**Support for a shaking litter chute**

- The chute rests on four soft rubber buffers, each with an M4 stud 10 mm long pointing down, at 72 mm centres fore and aft and 100 mm across.
- A motor housing, 50 × 80 mm with its upright corners rounded to 5 mm, hangs from the chute in the middle of the buffers and passes down through this part. It must keep 2.5 mm clear while it shakes.
- The only support is one upright post behind: 20 mm wide, with a slot for M5 nuts in its front face. That face is 65 mm behind the housing's centre. The buffers' seats are level with the post's top.
- Chute and housing are fitted together from the front.
- Load: 30 N with litter, plus 10 N of shaking at 75 Hz.
- Beach air. Two a year.

Because the chute comes in from the front with its motor housing already hanging, the support has to be open there. That makes it a fork: one 4 mm sheet of 5052 with a tine on each side of the housing, and one bend down the post.

The opening leaves 3 mm at the housing's sides and back. Each tine is 16 mm wide beside the housing and carries two buffers in 4.5 mm holes.

At the back the sheet narrows to 60 mm and turns down into a leaf 51 mm high overall. Two M5 screws, 20 mm apart in the post's slot, stop it from tipping. The full 40 N at 65 mm is 2.6 N m, and the bend's 60 × 4² / 6 = 160 mm³ see about 16 MPa. That is low, as it should be for a part that shakes all day.

Laser and brake need no tooling for two a year, and tumbling takes off the edges.

The model, in build123d:

```python
"""Chute fork."""

import math
from build123d import *

P = 20
CLEAR = {3: 3.4, 4: 4.5, 5: 5.5, 6: 6.6, 8: 9}
SHEET = 3
PLATE = 4
CROSS_X = (300, 470, 640)
MAST_X = CROSS_X[2]
CHUTE_POST_Z = 403
CHUTE_GAP = 4
BUFFER_SPREAD = (72, 100)
FORK_SCREWS_Z = (381, 361)
SHAKER_X = 565
CAGE = (50, 80, 120)
Z = Vector(0, 0, 1)


def corners(size):
    return [(i * size[0] / 2, j * size[1] / 2) for i in (-1, 1) for j in (-1, 1)]


def rounded(*points):
    """A polygon; a third number rounds that corner."""
    with BuildSketch() as plan:
        Polygon(*[p[:2] for p in points], align=None)
        for x, y, r in (p for p in points if len(p) > 2):
            fillet(plan.vertices().sort_by_distance((x, y, 0))[0], r)
    return plan.sketch


def clearance(thread, *points):
    """Clearance holes in the open sketch."""
    with Locations(*points):
        Circle(CLEAR[thread] / 2, mode=Mode.SUBTRACT)


def bend_radius(t):
    return t + (t >= SHEET)


def bend_room(t):
    return bend_radius(t) + t


def folded(floor, leaves, t):
    """A sheet with leaves bent up square. A leaf (a, b, sketch) stands on the floor's edge from a to b; its sketch starts where the bend ends."""
    inside, outside = bend_radius(t), bend_room(t)
    with BuildPart() as sheet:
        extrude(floor, t, dir=Z)
        for a, b, leaf in leaves:
            edge = Vector(b) - Vector(a)
            out, centre = edge.normalized().cross(Z), Vector(*a, outside)
            with BuildSketch(Plane(centre, x_dir=out, z_dir=edge)):
                Circle(outside)
                Circle(inside, mode=Mode.SUBTRACT)
                Rectangle(2 * outside, 2 * outside, align=Align.MIN, mode=Mode.INTERSECT)
            extrude(amount=edge.length)
            with BuildSketch(Plane(centre + out * inside, x_dir=edge, z_dir=out)):
                add(leaf)
            extrude(amount=t)
    return sheet.part


def plain_leaf(a, b, height, r=3):
    length = math.dist(a, b)
    return a, b, rounded((0, 0), (length, 0), (length, height, r), (0, height, r))


def fork_blank():
    """Reaches from the chute's post round the motor housing, whose axis is the origin, and carries the buffers. Drawn upside down: the buffers' seat is z = 0, and the leaf stands up."""
    bend, tines, half = bend_room(PLATE), [size / 2 + 9 for size in BUFFER_SPREAD], 30
    root, mouth = MAST_X - P / 2 - SHAKER_X - bend, [size / 2 + CHUTE_GAP - 1 for size in CAGE[:2]]
    side = [(root, half), (root - 5, half), (tines[0], tines[1], 8), (-tines[0], tines[1], 6), (-tines[0], mouth[1] - 2, 3), (-mouth[0], mouth[1] - 2), (4 - mouth[0], mouth[1]), (mouth[0], mouth[1], 6)]
    with BuildSketch() as fork:
        add(rounded(*side, *[(p[0], -p[1], *p[2:]) for p in side[::-1]]))
        clearance(4, *corners(BUFFER_SPREAD))
    with BuildSketch() as leaf:
        add(plain_leaf((root, -half), (root, half), CHUTE_POST_Z - bend - FORK_SCREWS_Z[1] + 9, 6)[2])
        clearance(5, *[(half, CHUTE_POST_Z - bend - z) for z in FORK_SCREWS_Z])
    return fork.sketch, [((root, -half), (root, half), leaf.sketch)], PLATE


result = folded(*fork_blank())
```
